An air ram in a tank's lid presses on the loose piston of a glue cartridge, and this part goes between them. Heights are from the cartridge's top edge. The cartridge is 124 mm wide inside. The ram's 12 mm rod ends in an M10x1.25 stud, 20 mm long, whose shoulder is 49 mm up when drawn back; it pushes with about 560 N over 215 mm. The tank's bore is 147 mm and its mouth 53 mm up. The lid swings open by 90 degrees about a pin 94 mm from the axis and 21 mm up, carrying ram and this part out with it, and a 128 mm cartridge must then lift straight out. It should not scrape the cartridge. One per tank, 300 a year.

The swing of the lid limits the diameter. A 120 mm disc would have its edge 82 mm from the tank's axis as it passes the mouth, and would catch the 73.5 mm bore. At 100 mm the edge passes at 64 mm, and the face is still broad enough to keep the piston square.

The disc is 15 mm thick, with a 32 mm boss behind it that brings the length to 45 mm. Drawn back, its face stands 4 mm above the cartridge. With the lid open, the face is 77 mm from the axis, so it is outside the bore and 13 mm clear of the cartridge.

I turn it from acetal bar, which does not scrape the plastic wall and lets silicone peel off. The front edge is tapered 2 mm to enter the cartridge easily. M10x1.25 is cut 22.5 mm deep, so the rod's shoulder seats before the stud reaches the end of the thread.

The part in build123d (millimetres):

```python
"""Follower. Pushes the cartridge's piston; drawn back, it stands 3.5 outside the tank's bore when the lid is open.
Z runs up from its face, which is 4 above the cartridge's top edge when it is drawn back and the lid is shut."""

import math
from build123d import *

PX = (1, 0, 0)
NY = (0, -1, 0)
PZ = (0, 0, 1)
NZ = (0, 0, -1)
ADD, CUT = Mode.ADD, Mode.SUBTRACT


def frame(origin=(0, 0, 0), x=PX, z=PZ, on=Plane.XY):
    """A plane whose origin and axes are given in the plane that it stands on."""
    return Plane(on.location * Plane(origin, x_dir=x, z_dir=z).location)


FOLLOWER_D = 100
FOLLOWER_L = 45
FOLLOWER_THREAD = 22.5
PITCH = {3: 0.5, 4: 0.7, 5: 0.8, 6: 1, 8: 1.25, 10: 1.5}


def outline(points, plane=Plane.XY, voids=(), ports=()):
    """A sketch through points (x, y) or (x, y, corner radius), less voids of the same form and round ports (x, y, d)."""
    with BuildSketch(plane) as sketch:
        for loop, mode in ((points, ADD), *((void, CUT) for void in voids)):
            face = Face(Wire.make_polygon([p[:2] for p in loop]))
            for radius in {p[2] for p in loop if len(p) > 2}:
                face = face.fillet_2d(radius, [v for v in face.vertices() if any(p[2:] == (radius,) and math.dist(p[:2], (v.X, v.Y)) < 1e-6 for p in loop)])
            add(face if face.normal_at().Z > 0 else -face, mode=mode)
        for x, y, d in ports:
            with Locations((x, y)):
                Circle(d / 2, mode=CUT)
    return sketch.sketch


def pins(d, length, points, way=PZ, mode=ADD):
    """Cylinders that start at the points and run that way."""
    with Locations(*(Plane(p, z_dir=way).location for p in points)):
        Cylinder(d / 2, length, align=(Align.CENTER, Align.CENTER, Align.MIN), mode=mode)


def holes(d, depth, points, way=NZ):
    pins(d, depth, points, way, CUT)


def turned(profile, plane=Plane.XY, mode=ADD):
    """A profile of (radius, z) revolved about the plane's z."""
    revolve(outline(profile, frame(z=NY, on=plane)), Axis(plane.origin, plane.z_dir), mode=mode)


def threaded(d, depth, points, way=NZ, pitch=None):
    """Blind tapped holes: the thread, and the core hole under it."""
    pitch = pitch or PITCH[d]
    holes(d, depth, points, way)
    holes(round(d - pitch, 1), round(depth + 1.5 * pitch + 0.2, 1), points, way)


r = FOLLOWER_D / 2
with BuildPart() as part:
    turned([(0, 0), (r - 2, 0), (r, 3), (r, 14), (r - 1, 15), (16, 15), (16, FOLLOWER_L - 1), (15, FOLLOWER_L), (0, FOLLOWER_L)])
    threaded(10, FOLLOWER_THREAD, [(0, 0, FOLLOWER_L)], pitch=1.25)

result = part.part
```
